Please design the cover for the battery bay in the front of a golf trolley's glossy black body. Owners see it every time they use the trolley, in sun and rain.

It lies in a recess 340 mm wide, 184 mm high and 3 mm deep, whose lower corners have an 18 mm radius. The bay's opening in the recess floor is 282 × 144 mm, centred sideways, and starts 20 mm above the recess's lower edge. Two M4 threaded inserts sit on the centre line, 10 mm above the lower edge and 9 mm below the upper one.

The battery, 278 × 140 mm, stands 0.5 mm above the recess floor, and its pull strap lies 1.2 mm higher still. The cover has to keep the battery down through two 5 mm foam pads, squeezed to about 3.5 mm. The folded handle passes in front, so stay within 10 mm of the body's face. 3,000 a year.

ASA keeps its gloss in sunlight and moulds in the same black as a body shell, so the door is an ASA moulding. The plate is 333 × 180 mm and 3 mm thick, which brings it flush with the body's face.

A flat plate would hit the battery, which stands proud of the recess floor. The middle therefore rises in a 4 mm crown with sloping sides, hollow behind, so the wall stays about 3 mm and the face shows no sink marks. The hollow's roof lies 4 mm above the recess floor. That leaves 3.5 mm over the battery, the height the foam pads want. The crown also stiffens the wide plate against their push.

Two 4.5 mm holes take the M4 screws. The gap is 3.5 mm at the sides and bottom and 0.4 mm at the top. The gate is on the lower edge, where its mark lies inside the gap.

The model, in build123d:

```python
"""Battery door. x runs across from the centre line, y up, with the recess's lower edge at y = 57, and z outward from the recess floor."""

import math
from build123d import *

DOOR_Y, DOOR_HALF, DOOR_GAP, DOOR_DEPTH, DOOR_CROWN = (57, 241), 170, 3.5, 3, 4
DOOR_SCREWS = [(0, 67), (0, 232)]
BAY_Y = (77, 221)
BAY_HALF = 141
LOW = (Align.CENTER, Align.CENTER, Align.MIN)
CUT = Mode.SUBTRACT
Z = Vector(0, 0, 1)


def oblong(x0, x1, y0, y1, corner=0):
    return [(x0, y0, corner), (x1, y0, corner), (x1, y1, corner), (x0, y1, corner)]


def both_sides(half):
    return half + [(-x, y, r) for x, y, r in reversed(half)]


def outline(corners, inset=0.0, on=Plane.XY):
    """A sketch through corners (x, y, radius), drawn in by inset."""
    corners = [(*c, 0)[:3] for c in corners]
    if sum(a[0] * b[1] - b[0] * a[1] for a, b in zip(corners, corners[1:] + corners[:1])) < 0:
        corners.reverse()
    points, bends = [Vector(c[:2]) for c in corners], []
    for k, point in enumerate(points):
        a, b = (point - points[k - 1]).normalized(), (points[(k + 1) % len(points)] - point).normalized()
        turn = math.atan2(a.cross(b).Z, a.dot(b))
        tip = point + Z.cross(a + b) * inset / (1 + a.dot(b))
        radius = corners[k][2] and max(corners[k][2] - inset * math.copysign(1, turn), 0.4)
        reach = radius * math.tan(abs(turn) / 2)
        bends.append((tip - a * reach, tip + (b - a).normalized() * radius * (1 / math.cos(turn / 2) - 1), tip + b * reach))
    with BuildSketch(on) as sketch:
        with BuildLine():
            for k, (start, middle, end) in enumerate(bends):
                if (start - bends[k - 1][2]).length > 1e-6:
                    Line(bends[k - 1][2], start)
                if (end - start).length > 1e-6:
                    ThreePointArc(start, middle, end)
        make_face()
    return sketch.sketch


def taper(corners, *levels, on=Plane.XY, mode=Mode.ADD):
    """A drafted extrusion of one outline through levels (height, inset)."""
    return loft([outline(corners, inset, on.offset(height)) for height, inset in levels], ruled=True, mode=mode)


def post(spots, z0, z1, d0, d1, mode=Mode.ADD):
    """Drafted bosses or cored holes along z, d0 across at z0 and d1 at z1."""
    (z0, d0), (z1, d1) = sorted([(z0, d0), (z1, d1)])
    with Locations(*[(x, y, z0) for x, y, *_ in spots]):
        if d0 == d1:
            Cylinder(d0 / 2, z1 - z0, align=LOW, mode=mode)
        else:
            Cone(d0 / 2, d1 / 2, z1 - z0, align=LOW, mode=mode)


plate = both_sides([(DOOR_HALF - DOOR_GAP, DOOR_Y[0] + DOOR_GAP, 14.5), (DOOR_HALF - DOOR_GAP, DOOR_Y[1] - 0.4, 2)])
crown = oblong(-BAY_HALF, BAY_HALF, *BAY_Y, 12)
with BuildPart() as door:
    taper(plate, (0, 0), (DOOR_DEPTH, 0.15))
    taper(crown, (DOOR_DEPTH, -2), (DOOR_DEPTH + DOOR_CROWN, 6))
    taper(crown, (0, -1), (DOOR_CROWN, 7), mode=CUT)
    post(DOOR_SCREWS, 0, DOOR_DEPTH, 4.5, 4.5, CUT)

result = door.part
```
